- Shuts in the rear end of a motor's winding and guides its leads past a brake. z = 0 is the stator's rear face; plus is to the rear.
- Stator: flat yoke from 49 to 56 mm across, for bonding. Housing bore: 56 mm.
- End turns reach z = 15 and are 52 mm across, with a dip between two of them at the bottom. The links behind them reach z = 28 and leave 37 mm free inside.
- Rotating parts through the middle: 30 mm across up to z = 37; a brake of 42 mm from there to z = 66. At assembly the rotor, 31 mm across, passes through the duct from the rear.
- An end block begins at z = 44, with a pocket of 51 mm round the brake. It should stop the duct from moving back more than 1 mm.
- Three 2 mm phase leads and two 1 mm sensor leads, kept apart, run along the top to an opening that starts at z = 58.5.
- Winding up to 155 °C.
- 2,000 a year.

Cap and lead guide in one piece need a moulding, and the hot winding calls for PPS, here with 40% glass.

The cap's floor is at z = 32, clear of the links, with a 33 mm hole for the rotor and a short inner skirt round it. The outer wall runs from the stator to z = 43.2, 0.8 mm short of the end block. On top an open trough continues to z = 58.5 between brake and pocket. Three rails make two channels, one for each kind of lead.

The mould parts at the floor and opens along the axis. Walls are 1 mm at their tips and thicken toward the floor with 0.6° of draft. There the outer wall is 55.7 mm across, only 0.16 mm from the housing. A gate's stub would touch, so the wall is set in by 0.7 mm to a flat at the bottom, and the gate sits on it.

The part in CadQuery (millimetres):

```python
"""Lead duct. Its rim is bonded to the stator's yoke.

Here z runs forward from the end block's rear face, and y is up. A station is a place on this z; the brief's z is 92 less the station.
"""

from math import cos, radians, sin, tan
import cadquery as cq


def polar(r, angle):
    return r * cos(radians(angle)), r * sin(radians(angle))


def lean(height, angle):
    return height * tan(radians(angle))


BLOCK_L = 42
WINDOW_W = 11
WINDOW_AT = 28
HOUSING_BORE = 56
SPIGOT_L = 6
STACK_AT = 92
END_TURN = 15
CROWN_AT = STACK_AT - END_TURN
DUCT_WALL, DUCT_WEB, DUCT_DRAFT, DUCT_AT = 1, 1.5, 0.6, 60  # walls at their tips; the station is the cap's floor
DUCT_D, SKIRT_D, TROUGH_D, DUCT_BORE = 54, 34.5, 45, 33  # middles of the walls, and the hole for the rotor
DUCT_FLAT = 0.7  # the outer wall is set in underneath, between two end turns, so that the gate's vestige clears the housing's bore
DUCT_BACK = BLOCK_L + SPIGOT_L + 0.8  # the block's spigot backs the duct, and so the stator
TROUGH_AT = WINDOW_AT + WINDOW_W / 2
RAIL_ANGLES, RAIL_R, RAIL_H = (66, 86, 114), 23.5, 3.1  # the trough's sides, and the wall between sensor and phase leads


def revolved(*corners, angle=360):
    """Revolved about z, from (diameter, z) corners."""
    section = cq.Workplane("XZ").polyline([(d / 2, z) for d, z in corners]).close()
    return section.revolve(angle, (0, 0, 0), (0, 1, 0))


def duct_root(tip):
    """The thickness, at the cap's floor, of a wall that ends at this station."""
    return DUCT_WALL + 2 * lean(abs(tip - DUCT_AT), DUCT_DRAFT)


def duct_wall(d, tip, angle=360):
    """A round wall that runs, with its draft, from the cap's floor to this station."""
    root = duct_root(tip)
    return revolved((d - root, DUCT_AT), (d + root, DUCT_AT), (d + DUCT_WALL, tip), (d - DUCT_WALL, tip), angle=angle)


def flatted_cone(root_d, tip_d, tip):
    """From the cap's floor to this station, with the gate's flat along its underside."""
    cone = revolved((0, DUCT_AT), (root_d, DUCT_AT), (tip_d, tip), (0, tip))
    flat = (
        cq.Workplane("YZ")
        .polyline([
            (DUCT_FLAT - root_d / 2, DUCT_AT),
            (-HOUSING_BORE / 2, DUCT_AT),
            (-HOUSING_BORE / 2, tip),
            (DUCT_FLAT - tip_d / 2, tip),
        ])
        .close()
        .extrude(DUCT_D / 2, both=True)
    )
    return cone.cut(flat)


def duct_rim(tip):
    """The outer wall, as thick at the flat as elsewhere."""
    root = duct_root(tip)
    outer = flatted_cone(DUCT_D + root, DUCT_D + DUCT_WALL, tip)
    return outer.cut(flatted_cone(DUCT_D - root, DUCT_D - DUCT_WALL, tip))


first, _, last = RAIL_ANGLES
floor = cq.Workplane("XY", origin=(0, 0, DUCT_AT))

# the leads' opening, which widens towards the back
opening = [(0, 0), polar(DUCT_D, first), polar(DUCT_D, last)]
opening_drop = lean(DUCT_AT - DUCT_BACK, 2 * DUCT_DRAFT) / sin(radians((last - first) / 2))
leads = (
    cq.Workplane("XY", origin=(0, -opening_drop, DUCT_BACK))
    .polyline(opening)
    .close()
    .workplane(offset=DUCT_AT - DUCT_BACK, origin=(0, 0, 0))
    .polyline(opening)
    .close()
    .loft(ruled=True)
)

rail_growth = 2 * lean(DUCT_AT - TROUGH_AT, DUCT_DRAFT)
rail = (
    cq.Workplane("XY", origin=(RAIL_R, 0, TROUGH_AT))
    .rect(RAIL_H, DUCT_WALL)
    .workplane(offset=DUCT_AT - TROUGH_AT)
    .rect(RAIL_H + rail_growth, DUCT_WALL + rail_growth)
    .loft(ruled=True)
)

duct = (
    floor.circle(DUCT_D / 2)
    .extrude(-DUCT_WEB)
    .center(0, DUCT_FLAT - DUCT_D)
    .rect(DUCT_D, DUCT_D)
    .cutBlind(-DUCT_WEB)
    .union(duct_rim(DUCT_BACK))
    .cut(leads)
    .union(floor.circle(TROUGH_D / 2).extrude(-DUCT_WEB))
    .cut(floor.circle(DUCT_BORE / 2).extrude(-DUCT_WEB))
    .union(duct_rim(STACK_AT))
    .union(duct_wall(SKIRT_D, CROWN_AT - 1))
    .union(duct_wall(TROUGH_D, TROUGH_AT, last - first).rotate((0, 0, 0), (0, 0, 1), first))
)
for angle in RAIL_ANGLES:
    duct = duct.union(rail.rotate((0, 0, 0), (0, 0, 1), angle))

result = duct
```
